- Job: closes the right-hand open side of an engine carrier, to keep hands and grass from two belts and a clutch.
- The carrier is a steel hat section on a flat deck, 430 mm long outside its end walls. The underside of its top is 115 mm above the deck.
- Datum: its rear wall's outer face, at deck level and at the open edge.
- Each end wall has two M5 threads, 14 mm in from the edge, 50 and 92 mm high.
- A deck beam, 30 mm high, crosses under the open side from 365 to 405 mm. As the carrier is adjusted, the beam lies up to 12 mm further back or 17 further forward.
- A 5 mm lead enters at 152 mm, 36 mm high, through a grommet for a 12 mm hole.
- The belts run 70 and 92 mm high.
- Vibration, wet clippings, an occasional kick.
- One per mower, 200 a year.

Only knocks load this cover, so 2 mm DC01 sheet is enough. It is laser cut and folded at both ends into a shallow tray that embraces the carrier's walls. The flanges lap the walls by 26 mm, and four 5.5 mm holes meet the M5 threads. No separate bracket is needed.

The face stands 2 mm off the carrier's edge, which leaves room for the inside bend radius. It covers the height from 10 to 110 mm, past both belts, and stays clear of the deck so that it can slide with the carrier.

A notch, its top 33 mm above the deck, steps over the beam with 3 mm to spare. It starts at 350 mm and runs out through the front flange, so the beam never touches it at any belt setting. The lead has its 12 mm hole at 152 mm. The sheet is brushed and powder coated.

The notch alone does not keep hands out beside the beam. At the ends of the belt adjustment it leaves an opening up to 32 mm wide and 33 mm high, and the lower belt runs about 145 mm inside it, where ISO 13857 asks for 200 mm. So the face takes two M5 clinch nuts, pressed in from inside at 357 and 417 mm, 50 mm high, which hold a closing plate against its outside.

The plate is a piece of its own, asked of the carrier's designer: 2 mm sheet, 130 mm long and from 10 to 65 mm above the deck, with a notch in its middle, 46 mm wide and its top 33 mm above the deck. Two slots, 40 mm long overall, 5.5 mm wide and 60 mm apart between middles, give it 34 mm of travel for the beam's 29. Set to the beam, it leaves at most 6 mm on either side. Its two M5 screws, with washers, are loosened before each belt adjustment and tightened after it. The mower must not run without this plate.

The part in CadQuery (millimetres):

```python
"""Right belt guard. x = 0 lies 300 mm ahead of the datum, the carrier's rear wall; y = 0 is the open edge, with the carrier toward +y; z = 0 is the deck."""

import math
import cadquery as cq

CLEAR = {3: 3.4, 4: 4.5, 5: 5.5, 6: 6.6, 8: 9, 10: 11, 12: 13, 16: 17}  # clearance holes


def polar(r, degrees):
    return r * math.cos(math.radians(degrees)), r * math.sin(math.radians(degrees))


LEVER_XS = (-260, 201)
LUG_BACK = 64
DECK_X = 85
DECK_BEAM, BEAM_LEAD = (40, 30, 3, 5), 33  # the deck beam's width, height, wall and corner radius; BEAM_LEAD is part of its place along x
DECK_BEAM_XS = (LEVER_XS[0] - LUG_BACK, LEVER_XS[1] - LUG_BACK + BEAM_LEAD)
CUTTER_C = 178.6
CUTTER_ANGLE = 214
CRANK_AT = polar(CUTTER_C, CUTTER_ANGLE)
MOUNT_H = 120
MOUNT_XS = (-300, 130)
MOUNT_TRAVEL = (-15, 20)
BELT_GUARD_H, BELT_GUARD_LAP, BELT_GUARD_SCREW, BELT_GUARD_ZS, CLUTCH_LEAD_Z = 100, 26, 14, (50, 92), 36
SHEET, SHEET_R = 2, 2
PLATE_NUT_XS, PLATE_NUT_Z, PLATE_NUT_HOLE = (57, 117), 50, 6.4  # M5 clinch nuts for the closing plate, which is set to the beam and shuts the notch beside it


def block(x0, x1, y0, y1, r):
    """A block of the guard's height, with its two upright edges at y0 rounded."""
    return (
        cq.Workplane("XY", origin=(x0, y0, (MOUNT_H - BELT_GUARD_H) / 2))
        .box(x1 - x0, y1 - y0, BELT_GUARD_H, centered=False)
        .edges("|Z and <Y")
        .fillet(r)
    )


rear, front = MOUNT_XS
step = DECK_BEAM_XS[1] - DECK_BEAM[0] / 2 - DECK_X + MOUNT_TRAVEL[0]

guard = block(rear - SHEET, front + SHEET, -SHEET_R - SHEET, BELT_GUARD_LAP, SHEET_R + SHEET).cut(
    block(rear, front, -SHEET_R, BELT_GUARD_LAP, SHEET_R)
)

notch = (
    cq.Workplane("XZ")
    .center(front, 0)
    .rect(2 * (front - step), 2 * (DECK_BEAM[1] + 3))
    .extrude(BELT_GUARD_LAP, both=True)
    .edges("|Y")
    .fillet(5)
)
clutch_lead = (
    cq.Workplane("XZ")
    .center(CRANK_AT[0], CLUTCH_LEAD_Z)
    .circle(12 / 2)
    .extrude(BELT_GUARD_LAP, both=True)
)
plate_nuts = (
    cq.Workplane("XZ")
    .pushPoints([(x, PLATE_NUT_Z) for x in PLATE_NUT_XS])
    .circle(PLATE_NUT_HOLE / 2)
    .extrude(BELT_GUARD_LAP, both=True)
)
guard = guard.cut(notch).cut(clutch_lead).cut(plate_nuts)

for x in MOUNT_XS:
    screws = (
        cq.Workplane("YZ", origin=(x, 0, 0))
        .pushPoints([(BELT_GUARD_SCREW, z) for z in BELT_GUARD_ZS])
        .circle(CLEAR[5] / 2)
        .extrude(2 * SHEET, both=True)
    )
    guard = guard.cut(screws)

result = guard
```
